Leads for a painting arm's wrist pass through the middle of the forearm's drive. A tube must shield them from the spinning gears and keep the gears' grease out of the motor's room. It is fixed to the forearm's collar and turns with it, ±180° at up to 250°/s.

Distances run back from the collar's face:
- collar: Ø22 H7 bore, widened to Ø25.2 for the first 2.8 mm to take an O-ring; three M3 threads on Ø31; heads of other screws begin at a radius of 19.5 mm;
- gears: Ø21 bore from 11 to 70 mm, at up to 2,100 rpm;
- lip seal for a Ø20 shaft: 79 to 86 mm, pushed over from the far end;
- hole beyond the seal: Ø21.

Inside, plastic liners of Ø16.6 are pressed in from both ends. 300 a year.

The seal's lip runs straight on this tube, so the surface decides the material. C45 is turned and drilled from bar, then induction hardened and ground where the lip runs.

From the collar back, the tube is 20 mm outside. That is the seal's size, and it leaves 0.5 mm all round inside the spinning gears. The bore is 16.5 mm, so the liners go in with 0.1 mm of press and the wall is 1.75 mm.

With so little clearance the tube must stand true. A step of 21.97 mm, 9 mm long, centres it in the collar and closes the inside of the O-ring's seat. On its way in the step pushes through the O-ring, and a ring of 2 mm cord stands in to 21.2 mm. A plain 0.25 mm edge would start at 21.47 mm and could nick it, so the step's end has a lead-in 1.5 mm long at 20°, down to 20.9 mm, with its corners rounded. A flange 38 mm across and 3 mm thick takes the three M3 screws and stops 0.5 mm short of the neighbouring heads.

The tube ends 89 mm behind the collar's face, just past the seal. The tip narrows to 17.7 mm at 20°, so that it opens the lip gently instead of cutting it.

CAD program (build123d, mm):

```python
"""Cable sleeve. z = 0 is the flange's outer face, 3 mm in front of the collar's face; z runs back along the tube."""

import math
from typing import NamedTuple
from build123d import *

X = Vector(1, 0, 0)
Y = Vector(0, 1, 0)
PITCH = {2: 0.4, 3: 0.5, 4: 0.7, 5: 0.8, 6: 1, 8: 1.25, 10: 1.5, 12: 1.75}  # ISO 261 coarse
CLEARANCE = {2: 2.4, 3: 3.4, 4: 4.5, 5: 5.5, 6: 6.6, 8: 9, 10: 11, 12: 13.5}  # ISO 273 medium
COUNTERBORE = {3: 6, 4: 8, 5: 10, 6: 12, 8: 15, 10: 18, 12: 22}
DRILL_POINT = 140
SEAL_CONE = 20  # DIN 3760
SLIP = 0.03  # a spigot is this much under its H7 bore
GROOVE_WIDTH = 2.8
GROOVE_DEPTH = 1.6
RING_LEAD, RING_LEAD_ANGLE, RING_LEAD_ROUND = 1.5, 20, 0.3  # the end of a step that goes through an O-ring: length, angle and radius of its corners


def on(point, out, x=None):
    """The place at a point whose z points along out."""
    return Location(Plane(point, x_dir=x or (Y if abs(out.X) > 0.9 else X), z_dir=out))


def bolt_circle(place, d, count, start=0.0):
    return [(place * Rot(0, 0, start + 360 * k / count) * Pos(d / 2, 0)).position for k in range(count)]


class Holes(NamedTuple):
    """Like holes in one face. kind: drill, sink (flat-bottomed), ream or tap; depth is that of the full diameter or thread."""

    name: str
    spots: list
    out: Vector
    d: float
    depth: float
    kind: str = "drill"
    fine: float = 0

    @property
    def pitch(self):
        return self.fine or PITCH[self.d]

    @property
    def pilot(self):
        """Diameter and depth of the hole that is drilled first."""
        if self.kind == "tap":
            return round((self.d - self.pitch) * 10 + 0.01) / 10, self.depth + 2 * self.pitch
        return (self.d - 0.2, self.depth + 1) if self.kind == "ream" else (self.d, self.depth)

    @property
    def flat(self):
        """Seats, and the pilots of large threads, have a flat bottom."""
        return self.kind == "sink" or self.kind == "tap" and self.d > 16

    def within(self, place):
        """The same holes in the coordinates of a piece that stands at place."""
        plane = Plane(place)
        return self._replace(spots=[plane.to_local_coords(Vector(p)) for p in self.spots], out=plane.to_local_coords(plane.origin + self.out))

    def threads(self):
        ends = [[[round(v, 3) for v in p] for p in (Vector(s), Vector(s) - self.out * self.depth)] for s in self.spots]
        return [{"male": False, "d": self.d, "pitch": self.pitch, "from": a, "to": b} for a, b in ends]


class Screws(NamedTuple):
    """Like socket screws. spots lie on the tapped face, out points to the heads, grip is what lies under them."""

    name: str
    spots: list
    out: Vector
    size: int
    grip: float
    length: int

    def seats(self, above=0.0):
        return [Vector(p) + self.out * (self.grip + above) for p in self.spots]

    def tapped(self, depth=None):
        return Holes(self.name, self.spots, self.out, self.size, depth or self.length - self.grip + 1.5 * PITCH[self.size], "tap")

    def clear(self):
        return Holes(self.name, self.seats(), self.out, CLEARANCE[self.size], self.grip + 0.5)

    def clear_from_joint(self):
        return Holes(self.name, self.spots, -self.out, CLEARANCE[self.size], self.grip + 2)

    def sunk(self, depth, d=None):
        return Holes(self.name + " seat", self.seats(depth), self.out, d or COUNTERBORE[self.size], depth, "sink")


class Turned(NamedTuple):
    """A round piece as steps of (diameter, length) from z = 0, outside and inside, with broken edges and perhaps a rounded far end."""

    outside: list
    inside: list = ()
    edge: float = 0.5
    nose: float = 0
    cone: float = 0  # diameter at the tip of a far end that leads a lip seal on
    groove: tuple = ()  # for an O-ring: the bore that it seals in, and its height
    bell: float = 0  # radius of the bore's mouth at the far end
    lead: int = 0  # which outside step, counted from 1, has a far end that goes through an O-ring

    @property
    def length(self):
        return sum(length for _, length in self.outside)

    def section(self):
        def corners(steps):
            z, points = 0, []
            for d, length in steps:
                points += [(d / 2, z), (d / 2, z := z + length)]
            return points

        rest = self.length - sum(length for _, length in self.inside)
        points = corners(self.outside) + corners([*self.inside, *([(0, rest)] if rest > 1e-6 else [])])[::-1]
        around = zip(points[-1:] + points, points, points[1:] + points[:1])
        proud = [b for a, b, c in around if b[0] and (b[0] - a[0]) * (c[1] - b[1]) > (b[1] - a[1]) * (c[0] - b[0])]
        tip = corners(self.inside)[-1] if self.bell else corners(self.outside)[-1] if self.nose or self.cone else None
        if self.cone:
            rise = (tip[0] - self.cone / 2) / math.tan(math.radians(SEAL_CONE))
            points[points.index(tip):points.index(tip) + 1] = [(tip[0], tip[1] - rise), (self.cone / 2, tip[1])]
        if self.lead:
            end = corners(self.outside)[2 * self.lead - 1]
            slope = [(end[0], end[1] - RING_LEAD), (end[0] - RING_LEAD * math.tan(math.radians(RING_LEAD_ANGLE)), end[1])]
            points[points.index(end):points.index(end) + 1] = slope
            proud.remove(end)
        with BuildSketch() as half:
            Polygon(*points, align=None)
            if self.lead:
                fillet([half.vertices().sort_by_distance(p)[0] for p in slope], RING_LEAD_ROUND)
            if self.nose or self.bell:
                fillet(half.vertices().sort_by_distance(tip)[0], self.nose or self.bell)
            chamfer([half.vertices().sort_by_distance(p)[0] for p in proud if p != tip], self.edge)
        return Plane.XZ * half.sketch.face()


FOREARM = 634
J4_SEAT = 116.5
SLEEVE_D = 20
J4_OUTPUT = 19
COLLAR_WEB = 10.5
COLLAR_X = J4_SEAT + J4_OUTPUT - FOREARM
SLEEVE_BORE, SLEEVE_PILOT = 16.5, 22
SLEEVE = Turned([(38, 3), (SLEEVE_PILOT - SLIP, 9), (SLEEVE_D, 80)], [(SLEEVE_BORE, 92)], 0.25, cone=17.7, lead=2)  # hard where the lip seal runs
SLEEVE_AT = on((COLLAR_X + COLLAR_WEB + 3, 0, 0), -X)
SLEEVE_SCREWS = Screws("Sleeve screw", bolt_circle(on((COLLAR_X + COLLAR_WEB, 0, 0), X), 31, 3, 22.5), X, 3, 3, 8)


def drill(*groups):
    """Cuts holes into the piece that is being built; threads are plain, at their major diameter."""
    cutters = []
    for holes in groups:
        d, depth = holes.pilot
        point = 0 if holes.flat else d / 2 / math.tan(math.radians(DRILL_POINT / 2))
        step = [(holes.d / 2, -holes.depth), (d / 2, -holes.depth)] if d < holes.d else []
        outline = Wire.make_polygon([(r, 0, z) for r, z in [(0, 0), (holes.d / 2, 0), *step, (d / 2, -depth), (0, -depth - point)]])
        cutter = Solid.revolve(Face(outline), 360, Axis.Z)
        cutters += [cutter.moved(on(spot, holes.out)) for spot in holes.spots]
    add(cutters, mode=Mode.SUBTRACT)


def local(place, *groups):
    return [holes.within(place) for holes in groups]


SLEEVE_HOLES = local(SLEEVE_AT, SLEEVE_SCREWS.clear())
shape = SLEEVE
holes = SLEEVE_HOLES

with BuildPart() as piece:
    revolve(shape.section(), Axis.Z)
    if shape.groove:
        d, z = shape.groove
        with BuildSketch(Plane.XY.offset(z)):
            Circle(d / 2 + 1)
            Circle(d / 2 - GROOVE_DEPTH, mode=Mode.SUBTRACT)
        extrude(amount=GROOVE_WIDTH / 2, both=True, mode=Mode.SUBTRACT)
    if holes:
        drill(*holes)

result = piece.part
```
